If someone heaves on a handle, a camera dolly must not lift off its rail; this bracket holds two rollers that hook under the rail head. Measure from the outer face of a bogie's side plate and from its axle line. The plate offers two M6 points, 20 mm apart and 33 mm above the axle line, and ends 21 mm below that line. Wheel faces turn 13 mm inside the datum face. The rollers, up to Ø60, lie side by side with their tops 60 mm below the axle line. Their upright Ø10 stems stand in the plane of the datum face, enter from below and have Ø5.5 necks 6 mm high, centred 43 mm below the axle line. One Ø5 × 80 ball-lock pin must retain both. Uplift is 110 N, possibly all on one roller, 30 mm inside the datum face. The need is 40 a year, for use in rain.

The stems lie in the plane of the plate's face, so the metal round them has to reach under the plate. I make a tee: a tab 10 mm thick that lies on the plate, and below it a bar 20 mm thick that extends 10 mm to each side of the datum face. That leaves 3 mm to the wheels.

The bar is 80 mm long to suit the lock pin. Its two stem bores are 62 mm apart, so Ø60 rollers clear each other by 2 mm. The pin's Ø5 bore runs the whole length, 5.5 mm beside the stem axes. There the pin passes the Ø5.5 necks but catches the full Ø10 shanks, however a stem is turned.

The tab is 36 mm wide. With 110 N acting 35 mm from its middle, all on one roller and so 31 mm to the side, it sees 13 MPa across the screw holes, so size follows the fixings and not strength. I mill it from 6061, from both sides, ream the bores in a jig and anodise it.

CAD program (CadQuery, mm):

```python
"""Safety bracket, drawn on its back: z = 0 is the datum face, with +z away from the plate, and y is the height above the axle line."""

import cadquery as cq

BOTH = (-1, 1)
CLEAR = {3: 3.4, 4: 4.5, 5: 5.5, 6: 6.6, 8: 9, 10: 11}  # ISO 273 clearance holes
LEAD = 0.5  # lead-in chamfer of bores and shaft ends
PLATE_T = 10
LOW_SCREWS = 20
LOW_SCREW_Z = 33
SAFETY_X, SAFETY_BAR, SAFETY_W, SAFETY_TAB = 31, 80, 20, 36
SAFETY_LOW, SAFETY_HIGH, SAFETY_TOP, SAFETY_PIN_Z = -59, -37, 41, -43
STEM_D = 10
PIN_D = 5
PIN_ASIDE = 5.5

LOW_BOLTS = [(a * LOW_SCREWS / 2, LOW_SCREW_Z) for a in BOTH]

tee = [(SAFETY_BAR / 2, SAFETY_LOW), (SAFETY_BAR / 2, SAFETY_HIGH), (SAFETY_TAB / 2, SAFETY_HIGH), (SAFETY_TAB / 2, SAFETY_TOP)]
part = (
    cq.Workplane("XY")
    .polyline(tee + [(-x, y) for x, y in reversed(tee)])
    .close()
    .extrude(SAFETY_W / 2, both=True)
)
part = part.edges("|Z").edges("not (<X or >X or >Y)").fillet(5.5)
part = part.edges("|Z").edges("<X or >X").fillet(2)
part = part.edges("|Z").edges(">Y").fillet(6)

part = part.cut(
    cq.Workplane("XY")
    .box(2 * SAFETY_BAR, 2 * SAFETY_BAR, SAFETY_W, centered=(True, False, False))
    .translate((0, SAFETY_HIGH, -SAFETY_W))
)

part = part.faces(">Z").workplane(origin=(0, 0, 0)).pushPoints(LOW_BOLTS).hole(CLEAR[6], PLATE_T)
for side in ("<X", ">X"):
    part = (
        part.faces(side)
        .workplane(origin=(0, SAFETY_PIN_Z, PIN_ASIDE))
        .cskHole(PIN_D, PIN_D + 2 * LEAD, 90, SAFETY_BAR / 2)
    )
part = (
    part.faces("<Y")
    .workplane(origin=(0, 0, 0))
    .pushPoints([(a * SAFETY_X, 0) for a in BOTH])
    .cskHole(STEM_D, STEM_D + 2 * LEAD, 90, SAFETY_HIGH - SAFETY_LOW)
)

result = part
```
